This is the carriage's main plate, which carries a robot arm along its track. Datum: slewing axis, x forward, y to the far side.

Underneath are three cross plates 180 long at x = 200, −450 and −1,180, each with M12 threads at (±55, ±90) and (0, ±300). On top, the base has a foot 480 mm square, with eight 22 mm holes at (±207, ±150) and (±150, ±207), and two 12 mm holes at (0, ±222) for pins that are pressed into this plate. A gearbox with a 110 mm body hangs through at (−1,010, 275), needs ±2 mm of adjustment and is screwed by M12 on 190 × 90. A grease pump at (−1,190, 175) has M8 screws 110 apart in y and sends its lines below. A cable bracket uses M8 at x = −340 and −260, y = −275 and −325.

Side covers leave 704 mm between them. Peak tipping moment is 14 kN m. Make 300 a year.

The plate ties three cross plates into one carriage and takes the arm's tipping moment between the first two, 650 mm apart. That makes a pair of 21.5 kN forces. At the edge of the base, 210 mm from the second cross plate's middle, a section of 690 × 32 mm, milled on top only, sees about 38 MPa.

It is flame-cut from 35 mm S235, 1,560 × 690, which leaves 7 mm to each side cover, and is pressed flat within 2 mm after cutting. Only the seats are milled, 3 mm off each face: three below, and one each above for base and gearbox. Hot-rolled plate of this length can bow by 3 mm or more, and 30 mm plate would have only 1 mm to spare over the 29 mm between the seats, so some of them wouldn't clean up. 35 mm plate has 6 mm to spare, for the 2 mm of bow that pressing leaves and for the plate's own tolerance in thickness.

Full-depth M20 threads take the base bolts. The 18 cross-plate screws are counterbored, since the base stands over some of them. The gearbox hole is 114 mm, so the body can move 2 mm each way. A window of 440 × 380 saves about 44 kg and lets the grease lines through.

The part in CadQuery (millimetres):

```python
"""Deck."""

import math
import cadquery as cq

SKIN = 3  # milled off each face at the seats, since hot-rolled plate bows
PITCH = {4: 0.7, 5: 0.8, 6: 1, 8: 1.25, 10: 1.5, 12: 1.75, 14: 2, 16: 2, 20: 2.5}
CLEAR = {4: 4.5, 5: 5.5, 6: 6.6, 8: 9, 10: 11, 12: 13.5, 14: 15.5, 16: 17.5, 20: 22}
TAP_DRILL = {4: 3.3, 5: 4.2, 6: 5, 8: 6.8, 10: 8.5, 12: 10.2, 14: 12, 16: 14, 20: 17.5}
SINK = {4: 8, 5: 10, 6: 11, 8: 15, 10: 18, 12: 20, 14: 24, 16: 26, 20: 33}  # its counterbore
TRACK_PINION = {"module": 3, "teeth": 28}
RACK_TIP_Y = 314
BOGIES = (200, -450, -1180)
BOGIE_LENGTH = 180
DECK = 29
DECK_FRONT, DECK_REAR, DECK_WIDTH = BOGIES[0] + BOGIE_LENGTH / 2, BOGIES[-1] - BOGIE_LENGTH / 2, 690
DECK_WINDOW, DECK_WINDOW_AT = (440, 380), (-800, -60)  # lightens the deck
DECK_SEATS = {"base seat": (-440, DECK_FRONT + 12), "drive seat": (DECK_REAR - 12, -890)}  # from x to x
DECK_SCREWS = [(-55, -90), (55, -90), (-55, 90), (55, 90), (0, -300), (0, 300)]  # on each bogie
DRIVE = (-1010, RACK_TIP_Y + TRACK_PINION["module"] * (1 - TRACK_PINION["teeth"] / 2))
GEARBOX_BODY = 110
GEARBOX_SCREWS = (190, 90)
MESH_TRAVEL = 2  # the gearbox slides so far each way in its slots, to set the pinion's backlash
LUBRICATOR = (-1190, 175)
LUBRICATOR_SCREWS = (0, 110)
CHAIN_X = -330
CHAIN_SCREWS = [(x, y) for x in (-10, 70) for y in (-275, -325)]
BASE_BOLTS = [(sx * x, sy * y) for x, y in ((207, 150), (150, 207)) for sx in (1, -1) for sy in (1, -1)]
BASE_DOWELS = [(0, -222), (0, 222)]
DOWEL = 12


def corners(size, centre=(0, 0)):
    return sorted({(centre[0] + sx * size[0] / 2, centre[1] + sy * size[1] / 2) for sx in (1, -1) for sy in (1, -1)})


def revolved(points):
    """A half section of corners (radius, height) turned about Z."""
    return cq.Workplane("XZ").polyline(points).close().revolve(360, (0, 0, 0), (0, 1, 0)).val()


def ream(d, depth):
    """A blind pin hole, H7; it is drilled a little deeper, and ends in the point of the mill's drill."""
    pilot, spare, point = (d - 0.2) / 2, 2, 140
    tip = depth + spare + pilot / math.tan(math.radians(point / 2))
    return revolved([(0, -tip), (pilot, -depth - spare), (pilot, -depth), (d / 2, -depth), (d / 2, 0), (0, 0)])


def tap(m, depth):
    """A blind thread, drilled two pitches deeper."""
    core, floor = TAP_DRILL[m] / 2, depth + 2 * PITCH[m]
    return revolved([(0, -floor - core * 0.364), (core, -floor), (core, -depth), (m / 2, -depth), (m / 2, 0), (0, 0)])


DECK_BOLTS = [(x + u, v) for x in BOGIES for u, v in DECK_SCREWS]


def deck_blank():
    window = (
        cq.Workplane("XY", origin=(*DECK_WINDOW_AT, -SKIN))
        .box(*DECK_WINDOW, DECK + 2 * SKIN, centered=(True, True, False))
        .edges("|Z")
        .fillet(50)
    )
    return (
        cq.Workplane("XY", origin=((DECK_FRONT + DECK_REAR) / 2, 0, -SKIN))
        .box(DECK_FRONT - DECK_REAR, DECK_WIDTH, DECK + 2 * SKIN, centered=(True, True, False))
        .edges("|Z")
        .fillet(12)
        .cut(window)
    )


top = cq.Workplane("XY", origin=(0, 0, DECK))
deck = deck_blank()

# bogie seats
for x in BOGIES:
    deck = deck.cut(
        cq.Workplane("XY", origin=(x, 0, -SKIN)).box(BOGIE_LENGTH + 4, DECK_WIDTH + 24, SKIN, centered=(True, True, False))
    )

# base seat and drive seat
for start, end in DECK_SEATS.values():
    deck = deck.cut(
        cq.Workplane("XY", origin=((start + end) / 2, 0, DECK)).box(
            end - start, DECK_WIDTH + 24, SKIN, centered=(True, True, False)
        )
    )

# gearbox hole
deck = deck.copyWorkplane(top).pushPoints([DRIVE]).hole(GEARBOX_BODY + 2 * MESH_TRAVEL)

# bogie screw holes
deck = (
    deck.copyWorkplane(cq.Workplane("XY", origin=(0, 0, DECK + SKIN)))
    .pushPoints(DECK_BOLTS)
    .cboreHole(CLEAR[12], SINK[12], 13 + SKIN)
)

# base threads and dowel holes
deck = deck.copyWorkplane(top).pushPoints(BASE_BOLTS).hole(20)
deck = deck.copyWorkplane(top).pushPoints(BASE_DOWELS).eachpoint(ream(DOWEL, 16), True, "cut")

# gearbox threads
deck = deck.copyWorkplane(top).pushPoints(corners(GEARBOX_SCREWS, DRIVE)).hole(12)

# bracket threads
deck = (
    deck.copyWorkplane(top)
    .pushPoints([(CHAIN_X + x, y) for x, y in CHAIN_SCREWS] + corners(LUBRICATOR_SCREWS, LUBRICATOR))
    .eachpoint(tap(8, 18), True, "cut")
)

result = deck
```
